A camera rides on a robot's gripper and looks forward and down at 45°, to find markers and nests. It needs a mount. Datum is the gripper's flat roof, with x forward from the tool's axis and z up.

The roof is 5 mm thick and has M3 threads at x = 84, y = ±22, for screws 10 mm long. The camera's body is 29 mm square and has two M3 threads in its rear underside, on the middle plane: their mouths are at (x 108.1, z 38.4) and (x 95.3, z 51.2). That face slopes at 45°, and the screws enter it from behind and below. They are 8 mm long, and the threads are 6 mm deep. In front of the body sits a ring light 60 mm across; it passes 0.4 mm from the roof's front edge, which lies at x = 124.

The wrist turns above the roof and fills everything nearer than x = 50. The camera weighs 230 g; with the arm's motion count on twice its weight. The aim must stay steady between calibrations. Colour white. One per robot, 50 a year.

The camera's face slopes at 45° about 45 mm above a flat roof, and both must be held in one rigid piece. In sheet that means several bends and a loose angle. Fifty a year don't pay for a mould, so it is sintered in PA12 and painted.

A plate 26 × 34 mm and 4 mm thick lies against the camera, which leaves 4 mm of the 8 mm screws in the thread. Two upright ribs, 5 mm thick, carry it down to two feet. The ribs stand 16 mm apart, so a key reaches both camera screws between them.

The feet are 6 mm thick; a 10 mm screw then uses 4 mm of the roof's 5. They begin at x = 76, clear of the wrist.

The ring light's 0.4 mm from the roof's edge is too little. Sintering can be 0.3 mm off in height and in length, and the foot holes have 0.2 mm of play; at 45° that takes (0.3 + 0.3 + 0.2) × 0.71 = 0.57 mm, and the light touches. The camera's place is given, so the gripper body's designer is asked for a chamfer of 1 mm along the roof's front edge. It opens the gap to 1.1 mm, of which 0.5 mm is left at worst.

The load is small: 4.5 N at about 50 mm in front of the foot screws is 0.23 N m. The ribs are sized for a steady aim rather than strength. PA12 may creep slightly, which recalibration takes out.

CAD program (build123d, mm):

```python
"""Camera bracket. z = 0 is the tool face, 32 above the gripper's roof; x counts from the tool's axis."""

import math
from build123d import *

CLEARANCE = {2: 2.4, 2.5: 2.9, 3: 3.4, 4: 4.5, 5: 5.5, 6: 6.6, 8: 9, 10: 11, 12: 13.5}
ADAPTER_T = 10
TOOL_POST_H = 22
GRIP_TOP = -ADAPTER_T - TOOL_POST_H
CAMERA = Pos(148, 0, -13) * Rot(0, 135, 0)  # it looks along its +z
CAMERA_FOOT, CAMERA_FOOT_T = [(84, -22), (84, 22)], 6


def corners(points):
    """Each corner of a closed outline: its place, the ways to its two neighbours, and its chamfer or radius."""
    for before, (u, v, *size), after in zip(points[-1:] + points[:-1], points, points[1:] + points[:1]):
        here = Vector(u, v)
        yield here, (Vector(before[:2]) - here).normalized(), (Vector(after[:2]) - here).normalized(), size[0] if size else 0


def section(points, plane=Plane.XZ):
    """A lathe section through (radius, z) or (radius, z, chamfer)."""
    cut = [p for here, back, on, size in corners(points) for p in ([here + back * size, here + on * size] if size else [here])]
    with BuildSketch(plane) as sketch:
        with BuildLine():
            Polyline(*cut, close=True)
        make_face()
    return sketch.sketch


def outline(points, plane=Plane.XY):
    """A flat outline through (u, v) or (u, v, corner radius)."""
    arcs = []
    for here, back, on, radius in corners(points):
        half = math.radians(back.get_angle(on)) / 2
        middle = here + (back + on).normalized() * (radius / math.sin(half) - radius) if radius else None
        arcs.append((here + back * radius / math.tan(half), middle, here + on * radius / math.tan(half)))
    with BuildSketch(plane) as sketch:
        with BuildLine():
            for (start, middle, end), following in zip(arcs, arcs[1:] + arcs[:1]):
                if middle is not None:
                    ThreePointArc(start, middle, end)
                if (following[0] - end).length > 1e-6:
                    Line(end, following[0])
        make_face()
    return sketch.sketch


def pad(length, width, radius, z=0, at=(0, 0)):
    """A rectangle with round corners, level at z."""
    with BuildSketch(Plane.XY.offset(z)) as sketch:
        with Locations(at):
            RectangleRounded(length, width, radius)
    return sketch.sketch


def spots(points, z=0):
    return [Pos(x, y, z) for x, y in points]


def facing(at, way, across=None):
    return Plane(at, x_dir=across or ((0, 0, 1) if not way[2] else (1, 0, 0)), z_dir=way).location


def cut_holes(places, profile):
    with BuildPart(mode=Mode.PRIVATE) as tool:
        revolve(section(profile))
    with Locations(*places):
        add(tool.part, mode=Mode.SUBTRACT)


def bored(places, diameter, depth, above=0):
    cut_holes(places, [(0, above), (0, -depth), (diameter / 2, -depth), (diameter / 2, above)])


def clear(places, thread, depth, above=0):
    bored(places, CLEARANCE[thread], depth, above)


CAMERA_SCREWS = [CAMERA * facing((18.5, 0, z), (1, 0, 0)) for z in (-42, -60)]

upper, lower = [(CAMERA * Pos(18, 0, z)).position for z in (-68, -34)]
x = CAMERA_FOOT[0][0]
with BuildPart() as bracket:
    with Locations(CAMERA * Pos(16.5, 0, -51)):
        Box(4, 26, 34)
    for side in (-1, 1):
        extrude(outline([(x - 5, GRIP_TOP), (x + 7, GRIP_TOP), (x + 7, -12, 10), (lower.X, lower.Z), (upper.X, upper.Z), (x - 5, 2, 20)], Plane.XZ.offset(-side * 10.5)), 2.5, both=True)
        extrude(pad(16, 20, 2, GRIP_TOP, (x, side * 18)), CAMERA_FOOT_T)
    clear(CAMERA_SCREWS, 3, 4)
    clear(spots(CAMERA_FOOT, GRIP_TOP + CAMERA_FOOT_T), 3, CAMERA_FOOT_T)

result = bracket.part
```
